Needed: 1,200 end heads a year for a belt-driven axis, all alike. Each holds a pulley and butts on the end of a profile. Positions are from the pulley axis and the centre plane.

- Two bearings, 47 x 9 mm, outer faces 37.5 mm apart, held by DIN 472 circlips. They carry 1,160 N toward the profile.
- Between them turn a belt and 44 mm rings.
- The belt, 16 mm wide, crosses the profile's end face 18 to 22 mm above and below the axis.
- The profile's underside is 31.5 mm below the axis. It offers M5 threads at ±12 mm, 6.8 mm down, and 3 mm dowels at ±13 mm, 21.3 mm down, standing 3 mm out. A switch groove in each of its sides, 3 mm wide and deep and 7 mm above the axis, runs on into the head.
- Either side takes a gearbox: four M4 on a 50 mm square, 47 mm spigot 1.5 mm long.
- M5 hammer nuts (10 x 5.8 x 3.1 mm) fit underneath and at the outer end.
- At most 50 mm wide and 70 mm high. Indoors.

The hammer-nut slots can all run across the axis, so they come from an extrusion in 6063-T6, sawn to 45 mm and milled. The block is 63 x 63 mm with the pulley axis at its centre, flush with the profile's underside.

Both 47 mm seats are bored in one pass, which keeps them in line, and the same bore receives the spigot. A 50 mm chamber between them leaves 3 mm round the rings.

The difficulty is the M5 screws. A 9.5 mm screw head passed through from outside would cut through most of the width of a 9 mm bearing seat. So the screws go into the profile first, and the head drops 7 mm over them by keyholes with a 2.5 mm lip. Slots 3.05 mm wide come to rest on the dowels. Of this joint, only a 4 mm key way crosses the seats, 17 degrees below the load line. It opens into 12 mm plug seats in the outer face.

The part in FreeCAD (millimetres):

```python
"""Head. The pulley axis is x, and the profile butts on the face at +y. Heights named _Z count from the underside, 31.5 below the axis."""

import FreeCAD as App
import Part
from FreeCAD import Vector

WIDTH = 45
EDGE = 0.5  # chamfer on outside edges
LEAD = 0.3  # lead-in at small holes
M4 = 4
M4_PITCH = 0.7
M5_CLOSE = 5.3
M4_CORE = M4 - M4_PITCH
SLOT_MOUTH = 6
SLOT_LIP = 2
SLOT_ROOM = 10.5
SLOT_DEPTH = 6.5
DIE_R = 0.4  # usual corner radius of the extrusions
GROOVE_Z, GROOVE_WIDTH, GROOVE_DEPTH = 38.5, 3, 3  # switch groove, which runs on into the heads
RETURN_WIDTH = 20  # channel of the belt's return run
PORT_X, PORT_Z = 12, 24.7  # screw ports, within a straight key's reach from the plugs
DOWEL_D = 3
DOWEL_PROUD = 3
DOWEL_X = 13
DOWEL_Z = 10.2
DOWEL_PLAY = 0.05
HEAD = 63
HEAD_CORNER = 1
AXIS_Z = HEAD / 2
HEAD_SLOTS = 30
FLANGE_HOLES = 50  # square of M4 holes for the gearbox adapter
FLANGE_THREAD, FLANGE_DRILL = 8, 10.5
WINDOW_WIDTH, WINDOW_HEIGHT, WINDOW_Z = 24, 12, 49
WINDOW_DEPTH = 8  # it ends before the belt chamber and the bearing seats
PASSAGE_HEIGHT, PASSAGE_DEPTH = 10, 24  # the belt's two passages, as wide as its return channel
PASSAGES_Z = (13, WINDOW_Z + (WINDOW_HEIGHT - PASSAGE_HEIGHT) / 2)
PLUG_D, PLUG_HEIGHT, PLUG_X, PLUG_Z = 12, 3, 13, 28.5
KEYHOLE_D, KEYHOLE_DROP = 10.2, 7  # entry for the screw's head, and how far the head is lowered
KEYHOLE_LIP, KEYHOLE_ROOM, KEYHOLE_WIDTH = 2.5, 3.2, 10
KEY_WAY = 4
DOWEL_DEPTH = DOWEL_PROUD + 0.5  # of the dowels' slots
CHAMBER_D, CHAMBER_WIDTH = 50, 19  # belt chamber between the bearing seats
BEARING_OD = 47
CIRCLIP_GROOVE = 49.5
CIRCLIP_SLOT = 1.85
PULLEY_LENGTH = 37.5
SIDES = (-1, 1)
X = Vector(1, 0, 0)
Y = Vector(0, 1, 0)


def t_slot():
    """A T-slot along x, opening toward -z at the origin, with rounded lips."""
    half = [(SLOT_ROOM / 2, -SLOT_LIP), (SLOT_ROOM / 2, 0), (SLOT_MOUTH / 2, 0),
            (SLOT_MOUTH / 2, SLOT_LIP), (SLOT_ROOM / 2, SLOT_LIP), (SLOT_ROOM / 2, SLOT_DEPTH)]
    outline = half + [(-y, z) for y, z in reversed(half)]
    points = [Vector(-WIDTH / 2, y, z) for y, z in outline]
    slot = Part.Face(Part.makePolygon(points + points[:1])).extrude(X * WIDTH)
    return slot.makeFillet(DIE_R, [e for e in slot.Edges if abs(e.CenterOfMass.x) < 1])


def head_slots():
    """The four T-slots of the head, in its underside and its end face."""
    slots = []
    for side in SIDES:
        slots.append(t_slot().translated(Vector(0, side * HEAD_SLOTS / 2, -HEAD / 2)))
        slot = t_slot().rotated(Vector(0, 0, 0), X, -90)
        slots.append(slot.translated(Vector(0, -HEAD / 2, side * HEAD_SLOTS / 2)))
    return slots


def round_slot(a, b, width, depth):
    """A slot with round ends centred on a and b, going toward -y."""
    along = (b - a).normalize() * (width / 2)
    across = along.cross(Y)
    wire = Part.Wire([
        Part.LineSegment(a + across, b + across).toShape(),
        Part.Arc(b + across, b + along, b - across).toShape(),
        Part.LineSegment(b - across, a - across).toShape(),
        Part.Arc(a - across, a - along, a + across).toShape(),
    ])
    return Part.Face(wire).extrude(Y * -depth)


def countersunk(radius, depth, position, direction):
    """A hole with a 90 degree countersink, whose cone runs down to its point."""
    sink = radius + LEAD
    hole = Part.makeCylinder(radius, depth, position, direction)
    return hole.fuse(Part.makeCone(sink, 0, sink, position, direction))


head = Part.makeBox(WIDTH, HEAD, HEAD, Vector(-WIDTH / 2, -HEAD / 2, -HEAD / 2))
head = head.makeFillet(HEAD_CORNER, [e for e in head.Edges if abs(e.CenterOfMass.x) < 1 and e.CenterOfMass.y < 0])
head = head.makeChamfer(EDGE, [e for e in head.Edges if abs(e.CenterOfMass.x) < 1 and e.CenterOfMass.y > 0])
head = head.makeChamfer(EDGE, [e for e in head.Edges if abs(e.CenterOfMass.x) > WIDTH / 2 - 0.01])
for slot in head_slots():
    head = head.cut(slot)

for side in SIDES:
    inward = X * -side
    # H7 seat of the 61906 bearings
    head = head.cut(countersunk(BEARING_OD / 2, WIDTH / 2, Vector(side * WIDTH / 2, 0, 0), inward))
    for y in SIDES:
        for z in SIDES:
            position = Vector(side * WIDTH / 2, y * FLANGE_HOLES / 2, z * FLANGE_HOLES / 2)
            head = head.cut(Part.makeCylinder(M4 / 2, FLANGE_THREAD, position, inward))
            head = head.cut(Part.makeCylinder(M4_CORE / 2, FLANGE_DRILL, position, inward))
    corner = Vector(side * (WIDTH - GROOVE_DEPTH) / 2 - GROOVE_DEPTH / 2, HEAD / 4, GROOVE_Z - AXIS_Z - GROOVE_WIDTH / 2)
    head = head.cut(Part.makeBox(GROOVE_DEPTH, HEAD / 2, GROOVE_WIDTH, corner))
    # DIN 472 groove
    head = head.cut(Part.makeCylinder(CIRCLIP_GROOVE / 2, CIRCLIP_SLOT, Vector(side * PULLEY_LENGTH / 2, 0, 0), X * side))
head = head.cut(Part.makeCylinder(CHAMBER_D / 2, CHAMBER_WIDTH, Vector(-CHAMBER_WIDTH / 2, 0, 0), X))

reach = (WINDOW_WIDTH - WINDOW_HEIGHT) / 2
head = head.cut(round_slot(Vector(-reach, HEAD / 2, WINDOW_Z - AXIS_Z), Vector(reach, HEAD / 2, WINDOW_Z - AXIS_Z),
                           WINDOW_HEIGHT, WINDOW_DEPTH))
reach = (RETURN_WIDTH - PASSAGE_HEIGHT) / 2
for z in PASSAGES_Z:
    head = head.cut(round_slot(Vector(-reach, HEAD / 2, z - AXIS_Z), Vector(reach, HEAD / 2, z - AXIS_Z),
                               PASSAGE_HEIGHT, PASSAGE_DEPTH))

# necks and rooms of the keyholes, and the dowels' slots
for x, z, width, start, depth in ((PORT_X, PORT_Z, M5_CLOSE, 0, KEYHOLE_LIP), (PORT_X, PORT_Z, KEYHOLE_WIDTH, KEYHOLE_LIP, KEYHOLE_ROOM),
                                  (DOWEL_X, DOWEL_Z, DOWEL_D + DOWEL_PLAY, 0, DOWEL_DEPTH)):
    for side in SIDES:
        top = Vector(side * x, HEAD / 2 - start, z - AXIS_Z)
        head = head.cut(round_slot(top - Vector(0, 0, KEYHOLE_DROP), top, width, depth))

# entries for screws and dowels, and the key's way
for side in SIDES:
    position = Vector(side * PORT_X, HEAD / 2, PORT_Z - KEYHOLE_DROP - AXIS_Z)
    head = head.cut(countersunk(KEYHOLE_D / 2, KEYHOLE_LIP + KEYHOLE_ROOM, position, -Y))
    position = Vector(side * DOWEL_X, HEAD / 2, DOWEL_Z - KEYHOLE_DROP - AXIS_Z)
    head = head.cut(Part.makeCone(DOWEL_D / 2 + LEAD, DOWEL_D / 4, DOWEL_D / 4 + LEAD, position, -Y))
    position = Vector(side * PORT_X, HEAD / 2, PORT_Z - AXIS_Z)
    head = head.cut(Part.makeCylinder(KEY_WAY / 2, HEAD, position, -Y))

for side in SIDES:
    position = Vector(side * PLUG_X, -HEAD / 2, PLUG_Z - AXIS_Z)
    head = head.cut(countersunk(PLUG_D / 2, PLUG_HEIGHT, position, Y))

result = head.removeSplitter()
Part.show(result)
```
